At each corner of a robot track's bed, something must hold the end buffer that catches a runaway carriage, pressing with up to 22 kN along the track. Taking the side beam's inner top edge as datum, the beam's top is 80 mm wide, the buffer's axis is 135 mm outboard and 67 mm up, its foot is 60 mm across with an M12 stud 18 mm long, and a solid prop stands directly behind, from 55 to 165 mm outboard and from 20 to 75 mm up. A cover profile passes 113 mm above the beam, and 240 are needed a year.

The buffer sits well outside the beam, so the part is an upright plate that stands on the beam and reaches out to 165 mm. Its top edge is at 97 mm. That backs the buffer's whole foot and stays under the cover profile.

I cut it by laser from 20 mm S355. The stud sets the thickness: it goes in 18 mm, and the prop lies right behind it, so a thinner plate than the stud's length would let it strike the prop.

The top 22 mm has no prop. About 7.3 kN of the buffer's force acts there, 9 mm above the prop's edge. That is 67 N m over a 58 mm wide section, or 17 MPa.

The outer top corner is rounded to the buffer's 30 mm radius. The M12 thread is cut before the plate is welded in place, because the prop then closes the hole from behind. A tap cleans it afterwards.

The part in FreeCAD (millimetres):

```python
"""Buffer plate. Stands on the beam, and backs the buffer's whole foot.

x is measured outboard from the track's middle and z up from the floor: the beam's inner top edge is at x = 140, z = 164.
"""

import math

import FreeCAD as App
import Part
from FreeCAD import Vector

REAR = Vector(0, 1, 0)
GRIND_STOCK = 0.5
BEAM_W = 80
BEAM_H = 140
BEAM_X, BED_Z = 180, 24
BEAM_IN, BEAM_OUT, BEAM_TOP = BEAM_X - BEAM_W / 2, BEAM_X + BEAM_W / 2, BED_Z + BEAM_H
SEAT_BAR = 16
GROUT_T = 4.5
SEAT_T = SEAT_BAR - GRIND_STOCK
SEAT_Z = BEAM_TOP + GROUT_T
RAIL_Z = SEAT_Z + SEAT_T
GUSSET_TOP_W = 36
BUFFER_D = 60
BUFFER_X = 275
BUFFER_Z = 231
STOP_W = 110
STOP_H = 55
STOP_X = 250
STOP_PLATE_T = 20


inner, outer, top = BUFFER_X - BUFFER_D / 2, STOP_X + STOP_W / 2, BUFFER_Z + BUFFER_D / 2
front = -STOP_PLATE_T / 2
radius = BUFFER_D / 2
bend = radius * (1 - math.sqrt(0.5))

points = [
    (outer - radius, top),
    (inner - STOP_H, top),
    (BEAM_IN, RAIL_Z),
    (BEAM_IN, BEAM_TOP),
    (BEAM_OUT + GUSSET_TOP_W, BEAM_TOP),
    (outer, RAIL_Z),
    (outer, top - radius),
]
corners = [Vector(x, front, z) for x, z in points]
sides = Part.makePolygon(corners)
rounding = Part.Arc(corners[-1], Vector(outer - bend, front, top - bend), corners[0]).toShape()
outline = Part.Wire(sides.Edges + [rounding])
plate = Part.Face(outline).extrude(REAR * STOP_PLATE_T)

hole = Part.makeCylinder(12 / 2, STOP_PLATE_T + 2, Vector(BUFFER_X, front - 1, BUFFER_Z), REAR)
plate = plate.cut(hole)

result = plate
Part.show(result)
```
